A microcontroller board sits at the bottom of a thin-walled plastic box that flies under a small aircraft. The board's underside must lie 5 mm above the floor, so that its USB socket meets a window in the wall. From the board's middle, its four 3.2 mm holes are at (20.3, 24.1), (19.1, -24.1), (-31.8, 19.1) and (-31.8, -8.9). M3 screws run through them and the box's base. The floor is about 81 x 57 mm inside, centred on the board, and meets the walls in a curve of nearly 6 mm radius. The box is 65 mm deep, so small loose pieces are awkward to place. The board weighs 25 g. One carrier is made a year.

Four loose spacers would hold the board up, but two of its holes, at y 24.1 and -24.1, lie over the curve between floor and wall. A flat spacer would tilt there, and all four would have to be lined up at the bottom of a deep box.

I join four bosses into one piece that drops in at once. Each is 7 mm across and 5 mm high, with a 3.4 mm hole. Bars 5 mm wide and 2 mm thick run from them to a common point near the middle and leave the rest of the board's underside free.

The underside is trimmed to the box's inner shape, so the outer bosses bear on the curve as well as on the floor. The screws clamp board, carrier and base together, so the bosses work in compression. Sintered PA12, built flat, gives the curved seats without tooling.

The part in FreeCAD (millimetres):

```python
"""Board carrier. Four bosses under the microcontroller; two of them follow the curve between the box's floor and walls.
x and y are from the board's middle. z = 0 is the box's mouth, and the floor lies at z = -64.8."""

import math
import FreeCAD as App
import Part
from FreeCAD import Vector

PRINTED_M3 = 3.4
BOX_L, BOX_H, BOX_DEPTH, BOX_CORNER, BOX_HEEL, BOX_WALL, BOX_DRAFT = 88, 64, 66, 13, 7, 1.2, 2
MCU_GAP = 5
MCU_SCREWS = ((20.3, 24.1), (19.1, -24.1), (-31.8, 19.1), (-31.8, -8.9))  # the Uno R3 hole pattern, from the board's middle
CARRIER_BOSS, CARRIER_BAR, CARRIER_T, CARRIER_HUB = 7, 5, 2, (-7, 3)
MCU_Z = BOX_WALL + MCU_GAP - BOX_DEPTH


def box_outline(out, z):
    """The outline of the box's mouth, grown by out, at height z."""
    x, y, r = BOX_L / 2 + out, BOX_H / 2 + out, BOX_CORNER + out
    cx, cy = x - r, y - r
    up = Vector(0, 0, 1)
    return Part.Wire([
        Part.makeLine(Vector(x, -cy, z), Vector(x, cy, z)),
        Part.makeCircle(r, Vector(cx, cy, z), up, 0, 90),
        Part.makeLine(Vector(cx, y, z), Vector(-cx, y, z)),
        Part.makeCircle(r, Vector(-cx, cy, z), up, 90, 180),
        Part.makeLine(Vector(-x, cy, z), Vector(-x, -cy, z)),
        Part.makeCircle(r, Vector(-cx, -cy, z), up, 180, 270),
        Part.makeLine(Vector(-cx, -y, z), Vector(cx, -y, z)),
        Part.makeCircle(r, Vector(cx, -cy, z), up, 270, 360),
    ])


def container_room():
    depth = BOX_DEPTH - BOX_WALL
    inset = depth * math.tan(math.radians(BOX_DRAFT))
    room = Part.makeLoft([box_outline(-BOX_WALL - inset, -depth), box_outline(-BOX_WALL, 0)], True, True)
    heel = [e for e in room.Edges if e.CenterOfMass.z < -depth + 0.1]
    return room.makeFillet(BOX_HEEL - BOX_WALL, heel)


floor = MCU_Z - MCU_GAP
hub = Vector(CARRIER_HUB[0], CARRIER_HUB[1], floor)
solids, holes = [], []
for x, y in MCU_SCREWS:
    at = Vector(x, y, floor)
    way = at - hub
    bar = Part.makeBox(way.Length, CARRIER_BAR, CARRIER_T, Vector(0, -CARRIER_BAR / 2, 0))
    bar.rotate(Vector(0, 0, 0), Vector(0, 0, 1), math.degrees(math.atan2(way.y, way.x)))
    bar.translate(hub)
    solids += [bar, Part.makeCylinder(CARRIER_BOSS / 2, MCU_GAP, at)]
    holes.append(Part.makeCylinder(PRINTED_M3 / 2, MCU_GAP, at))

carrier = solids[0].multiFuse(solids[1:]).removeSplitter()
carrier = carrier.cut(holes)
carrier = carrier.common(container_room()).removeSplitter()

result = carrier
Part.show(result)
```
